A cabinet of up to 500 kg stands on four legs, each a 5 mm steel angle that is open on the inside, and something must join the top of each leg to the cabinet's rim and keep the leg's two faces square. Measured from the leg's outside corner, its inner faces lie at 5 mm with a 5 mm radius between them, and the faces are 157 mm wide at this height. Two rim flanges, 40 mm wide and 2 mm thick, rest on top along the inner faces and meet in a mitre; the walls above them are centred 3 mm inside those faces. If the machine rocks on two legs, one takes 500 x 9.81 / 2 = 2.45 kN, indoors in oily air. Plan for 480 a year.

Rim and leg meet at a corner, so a flat corner plate supports both flanges and braces the leg in one piece. It is laser cut from 5 mm mild steel, the thickness of the leg, and welded in.

It runs 150 mm from the leg's outside corner along each face, which leaves 7 mm of leg beyond it for the end of the weld. At its ends it is 35 mm wide, 5 mm less than the flange above, so there is a ledge for a fillet weld. Between the ends the edge runs straight across. That keeps material under the flanges' mitre and makes a gusset that holds the two faces at 90°.

The inner corner has a 6 mm radius to clear the leg's 5 mm bend. The load hardly bends the plate: 2,450 N at 3 mm, over 290 mm of welded edge, gives about 6 MPa.

The part in FreeCAD (millimetres):

```python
"""Leg cap."""

import FreeCAD as App
import Part
from FreeCAD import Vector

BASE_FLANGE = 40
LEG_T = 5
LEG_CAP = 150


def corner_plate(reach, toe):
    corners = [(LEG_T, LEG_T), (reach, LEG_T), (reach, toe), (toe, reach), (LEG_T, reach)]
    points = [Vector(u, v, 0) for u, v in corners]
    plate = Part.Face(Part.makePolygon(points + points[:1])).extrude(Vector(0, 0, LEG_T))
    inner_corner = Vector(LEG_T, LEG_T, LEG_T / 2)
    edges = [e for e in plate.Edges if e.CenterOfMass.distanceToPoint(inner_corner) < 0.01]
    return plate.makeFillet(LEG_T + 1, edges)


piece = corner_plate(LEG_CAP, BASE_FLANGE)

result = piece
Part.show(result)
```
